This is the arm of a cantilever robot, and the track for the carriage inside it. Datum: drive end, middle of the mounting face; heights from that face. It lies level, mounting face upright.

- Upright: backs the first 201 mm. M6 threads at 70 and 170 mm, 46 mm apart across; 4 mm dowels at 20 and 190 mm, 32 mm above centre, 5 mm long.
- Carriage: 62.4 mm wide from height 14 up, with a belly 27 mm wide down to 7. Balls of 6 mm run at ±31.6, height 22; a 0.8 mm wire lies 0.1 mm outside them. Its centre travels from 60 to 480 mm. Seals sweep at height 31.
- End pieces: 540 mm apart, M5 screws at ±37, height 11.5.
- A switch rail goes on the top edge, with M3 screws at 30, 330 and 518 mm, height 7.5. Two cable tray supports go on the back, at 287 and 480 mm, each with M3 screws 32 and 39 mm above centre.
- Load, 89 mm in front of the mounting face: 73 N down or 160 N up.
- 100 a year.

Beam and track in one piece save depth, so I make it a steel U, 86 × 31 mm, with the grooves inside its walls. C45 can be induction hardened just at the grooves. It is milled from flat bar, hardened, ground and blackened.

The carriage goes 279 mm past the upright. Standing on edge the section has I of about 1.1 × 10⁶ mm⁴, so 160 N bends it 160 × 279³ / (3 × 210,000 × 1.1 × 10⁶) = 0.005 mm. The open section twists more than that, which must be measured.

The channel is 64 mm wide with a 13 mm floor, and a trough leaves 6 mm of steel under the belly. Each groove touches a ball at two points. A 1.5 mm slot behind it clears the wire and leaves 5 mm of wall.

Counterbores sink the M6 heads below the floor, out of the carriage's way. One dowel gets a hole and the other a slot, since hardening changes their pitch.

The part in FreeCAD (millimetres):

```python
"""Y rail, drawn lying on its mounting face: x runs from the drive end, y from the middle, z (UP) from that face. On the robot -y is up.

Y_START and Y_HEIGHT are the drive end's place in the robot, from whose origin SUPPORTS_X and SUPPORT_BOLTS_Z count."""

import math
import FreeCAD as App
import Part
from FreeCAD import Vector

rail_w, rail_h, channel_w, floor, trough_w, trough_z, ledge_z = 86, 31, 64, 13, 30, 6, 19
first_hole, rows, rail_bolt = 70, 46, 6
end_bolt, end_bolt_at = 5, (37, 11.5)
ball, ball_at, wire = 6, (31.6, 22), 0.8
RAIL_Y = 540
HOLE_PITCH = 100
RAIL_R = 2  # inside corners and the outer ledge of a rail
CONFORMITY, PRELOAD = 0.52, 0.004  # a flank's radius to the ball's diameter; how much larger the graded balls are than their grooves
ENTRY = 0.2
ROOT_W = 1.5
DOWEL = 4
DOWEL_OUT = 5.2
DOWEL_PLAY = 0.02
DOWEL_SLOT_W, DOWEL_SLOT_L = 4.04, 1  # the slot for the second dowel of a pair, and its length between centres
RAIL_DOWELS = ((20, -32), (190, -32))  # in the rail's base
TRACK_Z = 7.5
TRACK_BOLTS = (30, 330, 518)
Y_START = -42
Y_HEIGHT = 213
SUPPORT_BOLTS_Z = (245, 252)
SUPPORTS_X = (-522, -329, -140)  # two on the Y rail, the third on the upright
PITCH = {3: 0.5, 5: 0.8}
CLEAR = {6: 6.6}
COUNTERBORE = {6: 11}
POINT_ANGLE = 140
UP = Vector(0, 0, 1)
DOWN = Vector(0, 0, -1)
RIGHT = Vector(1, 0, 0)
LEFT = Vector(-1, 0, 0)
BACK = Vector(0, 1, 0)
SIDES = (1, -1)


def drilled(d, depth, drill, drill_depth, way, point):
    """A blind hole of diameter d, with the rest of its pilot drilling and the drill's point below it."""
    core = drill / 2
    hole = Part.makeCylinder(d / 2, depth, point, way)
    pilot = Part.makeCylinder(core, drill_depth - depth, point + way * depth, way)
    tip = Part.makeCone(core, 0, core / math.tan(math.radians(POINT_ANGLE / 2)), point + way * drill_depth, way)
    return hole.fuse([pilot, tip])


def tapped(size, depth, way, at):
    pitch = PITCH[size]
    return [drilled(size, depth, size - pitch, depth + 2 * pitch, way, point) for point in at]


def clearance(size, depth, way, at, sunk):
    return [Part.makeCylinder(CLEAR[size] / 2, depth, point, way).fuse(Part.makeCylinder(COUNTERBORE[size] / 2, sunk, point, way))
            for point in at]


def dowel_seats(hole, slot):
    """What goes over a pair of dowels: a reamed hole, and a slot in line with it, which takes up what hardening and warmth do to their pitch."""
    d = DOWEL + DOWEL_PLAY
    seat = drilled(d, DOWEL_OUT, round(d - 0.2, 1), DOWEL_OUT + 0.5, UP, Vector(*hole, 0))
    x, y = slot
    a, r = DOWEL_SLOT_L / 2, DOWEL_SLOT_W / 2
    outline = Part.Wire([
        Part.LineSegment(Vector(x - a, y - r, 0), Vector(x + a, y - r, 0)).toShape(),
        Part.Arc(Vector(x + a, y - r, 0), Vector(x + a + r, y, 0), Vector(x + a, y + r, 0)).toShape(),
        Part.LineSegment(Vector(x + a, y + r, 0), Vector(x - a, y + r, 0)).toShape(),
        Part.Arc(Vector(x - a, y + r, 0), Vector(x - a - r, y, 0), Vector(x - a, y - r, 0)).toShape()])
    return [seat, Part.Face(outline).extrude(UP * DOWEL_OUT)]


def pair(x, y, z):
    return [Vector(x, side * y, z) for side in SIDES]


def lines(*points):
    """Straight edges through points (y, z) of the rail's section."""
    return [Part.LineSegment(Vector(0, *a), Vector(0, *b)).toShape() for a, b in zip(points, points[1:])]


def arc(y, z, r, start, end):
    """An arc in the rail's section about (y, z), between two angles in degrees."""
    angles = [math.radians(a) for a in (start, (start + end) / 2, end)]
    return Part.Arc(*[Vector(0, y + r * math.cos(a), z + r * math.sin(a)) for a in angles]).toShape()


def prism(edges):
    """The section that the edges enclose, in order, along the whole rail."""
    return Part.Face(Part.Wire(edges)).extrude(RIGHT * length)


def groove(y, z):
    """A ball groove: a Gothic arch, whose four flanks touch a ball at 45 degrees."""
    radius = CONFORMITY * ball
    gap = radius - (ball - PRELOAD) / 2
    lean = math.degrees(math.asin(gap * math.cos(math.radians(45)) / radius))
    flanks = []
    for turn in (0, 90, 180, 270):
        middle = math.radians(turn + 45)
        flanks.append(arc(y - gap * math.cos(middle), z - gap * math.sin(middle), radius, turn + lean, turn + 90 - lean))
    return prism(flanks)


length = RAIL_Y

outer, upper, inner, trough = rail_w / 2, rail_w / 2 - RAIL_R, channel_w / 2, trough_w / 2
half = [
    *lines((outer, 0), (outer, ledge_z)),
    arc(outer, ledge_z + RAIL_R, RAIL_R, 270, 180),
    *lines((upper, ledge_z + RAIL_R), (upper, rail_h), (inner, rail_h), (inner, floor + RAIL_R)),
    arc(inner - RAIL_R, floor + RAIL_R, RAIL_R, 0, -90),
    *lines((inner - RAIL_R, floor), (trough, floor), (trough, trough_z + RAIL_R)),
    arc(trough - RAIL_R, trough_z + RAIL_R, RAIL_R, 0, -90)]
rail = prism([
    *half,
    *lines((trough - RAIL_R, trough_z), (-trough + RAIL_R, trough_z)),
    *[edge.mirror(Vector(0, 0, 0), BACK) for edge in reversed(half)],
    *lines((-outer, 0), (outer, 0))])

root_depth = ball / 2 + wire + 0.5  # from a ball's centre to the floor of the rail's slot for the retainer wire
r = ball / 2
for side in SIDES:
    y, z = side * ball_at[0], ball_at[1]
    rail = rail.cut(groove(y, z))
    rail = rail.cut(Part.makeBox(length, 2 * root_depth, ROOT_W, Vector(0, y - root_depth, z - ROOT_W / 2)))
    # Eases both ends of the groove, so that the balls come under load gradually
    for x, way in ((0, RIGHT), (length, LEFT)):
        rail = rail.cut(Part.makeCone(r + ENTRY, r - ENTRY, 2 * r, Vector(x, y, z), way))

floor_holes_x = range(first_hole, length - first_hole + 1, HOLE_PITCH)
holes = [
    # mounting holes
    *clearance(rail_bolt, floor, DOWN, [p for x in floor_holes_x for p in pair(x, rows / 2, floor)], sunk=rail_bolt + 0.5),
    # sensor rail screws
    *tapped(3, 7, BACK, [Vector(x, -rail_w / 2, TRACK_Z) for x in TRACK_BOLTS]),
    *dowel_seats(*RAIL_DOWELS),
    # end screws
    *tapped(end_bolt, 11, RIGHT, pair(0, *end_bolt_at)),
    *tapped(end_bolt, 11, LEFT, pair(length, *end_bolt_at)),
    # tray support screws
    *tapped(3, 7, UP, [Vector(Y_START - x, Y_HEIGHT - z, 0) for x in SUPPORTS_X[:2] for z in SUPPORT_BOLTS_Z])]
for hole in holes:
    rail = rail.cut(hole)

result = rail
Part.show(result)
```
